- Two of these, side by side, form the upper half of the toggle that closes a circuit breaker's contacts.
- Each joins a 4 mm knee pin, on which it turns, to a pivot shaft 18.5 mm away. The shaft's ends are 2.4 mm thick, and the link must turn with it.
- The pair straddles a lever, with inner faces 1.1 mm from the centre plane. Main springs pass 3.4 mm from that plane, and the shaft's ends need 0.6 mm of the space between.
- With the contacts closed, a deck lies 4.7 mm below the knee pin's centre.
- Load on the pair is compression, at most 476 N in normal switching: 306 N from the main springs and an estimated 170 N from the contacts. The toggle snaps over at every operation.
- The joints are greased and must last the endurance test.
- 200,000 pieces a year.

A short strut with two holes is simplest as a flat blank, pierced and blanked from 1.5 mm sheet. That leaves 0.2 mm between the shaft's end and the main spring. Being flat and symmetrical, one piece serves both sides.

Each link carries 476 / 2 = 238 N. On the thin end of the shaft that is 238 / (2.4 × 1.5) = 66 MPa of bearing pressure, and on the knee pin 40 MPa. Strength is ample; wear and repeated snapping decide the material. It is C45, hardened to 42 HRC, hard enough for the turning joint and still tough. Zinc plating follows, and then, within 4 hours, baking at 200 °C for 14 hours: steel this hard takes up hydrogen in the bath and could crack where the shaft's end is riveted in. The baking stays well below the tempering heat, so the hardness remains.

- **Knee end.** The hole is 4.15 mm, free on the pin. The 3.8 mm end radius leaves 1.7 mm of metal round it, more than the sheet's thickness, so it pierces cleanly. It clears the deck by 0.9 mm.
- **Shaft end.** The hole is 2.5 mm, close enough for the shaft's end to be riveted tight in it. The end radius is 3.4 mm.

The part in build123d (millimetres):

```python
"""Upper link."""

from math import acos, degrees
from build123d import *

SIDES = (-1, 1)
SHEET = 1.5
PIN_D = 4
PLAY = 0.15
UPPER_LINK = 18.5
RIVET_TAIL = 2.4


def turned(point, angle, about=Vector()):
    return about + (Vector(point) - about).rotate(Axis.Z, angle)


ADD = Mode.ADD
CUT = Mode.SUBTRACT


def prism(sketch, start, end, plane=Plane.XY, draft=0, mode=ADD):
    """A sketch extruded between two levels of a plane, narrowing toward the end."""
    way = Vector(0, 0, end - start).normalized()
    solids = extrude(sketch, abs(end - start), way, mode=Mode.PRIVATE).solids()
    if draft:
        solids = [s.draft(s.faces() - s.faces().filter_by(Plane.XY), Plane((0, 0, 0), z_dir=way), draft) for s in solids]
    return add([plane.offset(start) * s for s in solids], mode=mode)


def rounds(places, d, levels, plane=Plane.XY, draft=0, mode=ADD):
    with BuildSketch() as s, Locations(*places):
        Circle(d / 2)
    return prism(s.sketch, *levels, plane, draft, mode)


def span(half, middle=0):
    return middle - half, middle + half


def arm(a, ra, b, rb):
    """Two round ends and the tangents between them."""
    a, b = Vector(a), Vector(b)
    n, m = (turned((b - a).normalized(), s * degrees(acos((ra - rb) / (b - a).length))) for s in SIDES)
    with BuildSketch() as s:
        Polygon(a + n * ra, b + n * rb, b + m * rb, a + m * ra)
        for centre, r in ((a, ra), (b, rb)):
            with Locations(centre):
                Circle(r)
    return s.sketch


def link(length, hole, *more):  # from the knee pin to a smaller hole
    with BuildPart() as p:
        for sketch in (arm((0, 0), 3.8, (length, 0), 3.4), *more):
            prism(sketch, *span(SHEET / 2), Plane.YZ)
        rounds([(0, 0)], PIN_D + PLAY, span(SHEET), Plane.YZ, mode=CUT)
        rounds([(length, 0)], hole, span(SHEET), Plane.YZ, mode=CUT)
    return p.part


result = link(UPPER_LINK, RIVET_TAIL + 0.1)
```
